An overhead switch box is worked from the floor with a hook stick (20 mm hook). I need its handle. Picture the box on its back.

The shaft is 19.7 mm in diameter with two flats 12 mm apart, upright at OFF and cut to suit your thickness. The handle's outer end points 26° up at OFF and swings 64° down to ON. Turning takes an estimated 33 N m with friction, and the pull may not exceed 200 N. Users will also pull that hard against the stops.

Two fixed stops face the shaft, 40 mm above and below its axis, from 26 to 70 mm inward of it. At OFF a padlock must join the handle to the lower stop. Its 10 mm hole is 42 mm inward of the shaft and 26 mm out from the handle's back face.

Keep the sweep within 287 mm outward of the shaft and 161 mm above it. Dry indoor use; 1,200 a year.

The pull limit sets the length. At 33 N m, anything shorter than 165 mm would need more than 200 N. I put the eye 200 mm from the shaft, which gives 165 N and keeps the sweep well inside its limits. The eye is 25 mm, so a 20 mm hook enters easily, with 10.5 mm of steel round it.

The handle is 5 mm plate, 46 mm wide. At the shaft hole a 200 N pull gives 40,000 / 1,620 = 25 MPa. The thickness is there for the flats: 40 N m presses on them with about 3.8 kN over 7.8 x 5 mm, roughly 100 MPa on average.

Behind the shaft a short tail swings between the stops. One edge meets the upper stop at ON. At OFF an ear, bent outward from the tail, lies flat on the lower stop with its 10 mm hole over the stop's, so one shackle passes through both.

S235 is laser cut and bent once, so stops, lever and padlock point are one piece without welds. Powder coat covers it except in the shaft hole, which is masked: 0.08 mm of coat on each flat would leave 0.04 of the 0.2 mm play, and the pressure there would soon crush it.

CAD program (CadQuery, mm):

```python
"""Handle. Its tail swings between the stops; the ear lies on the lower one at OFF and takes a padlock."""

from math import cos, radians, sin
import cadquery as cq

HEAVY = 5
HANDLE_L = 200
HANDLE_W = 46
HANDLE_RISE = 26
EYE = 25
HANDLE_SWING, STOP_GAP, PADLOCK = 64, 40, (42, 26)
BORE = 20
FLATS = 12


def polar(r, angle):
    return r * cos(radians(angle)), r * sin(radians(angle))


low = 13 - STOP_GAP
tip = (STOP_GAP - low * cos(radians(HANDLE_SWING))) / sin(radians(HANDLE_SWING))

handle = (
    cq.Workplane("XZ")
    .slot2D(2 * HANDLE_L + HANDLE_W, HANDLE_W, -HANDLE_RISE)
    .extrude(-HEAVY)
    .cut(cq.Workplane("XZ").moveTo(*polar(-HANDLE_L, -HANDLE_RISE)).circle(EYE / 2).extrude(-HEAVY))
)

# tail
tail = (
    cq.Workplane("XZ")
    .moveTo(tip, low)
    .polarLine(300, 180 - HANDLE_SWING)
    .hLineTo(-300)
    .vLineTo(low)
    .close()
    .extrude(-HEAVY)
)

# ear, bent with inside radius HEAVY
ear = (
    cq.Workplane("YZ", origin=(tip - 36, 0, 0))
    .moveTo(HEAVY, low)
    .lineTo(0, low)
    .lineTo(0, 2 * HEAVY - STOP_GAP)
    .tangentArcPoint((2 * HEAVY, -STOP_GAP), relative=False)
    .lineTo(PADLOCK[1] + 11, -STOP_GAP)
    .lineTo(PADLOCK[1] + 11, HEAVY - STOP_GAP)
    .lineTo(2 * HEAVY, HEAVY - STOP_GAP)
    .tangentArcPoint((HEAVY, 2 * HEAVY - STOP_GAP), relative=False)
    .close()
    .extrude(36)
    .cut(cq.Workplane("XY").moveTo(*PADLOCK).circle(5).extrude(-2 * STOP_GAP))
)

bore = (
    cq.Workplane("XZ")
    .circle(BORE / 2)
    .extrude(-HEAVY)
    .intersect(cq.Workplane("XZ").rect(FLATS + 0.2, BORE).extrude(-HEAVY))
)

result = handle.intersect(tail).union(ear).cut(bore)
```
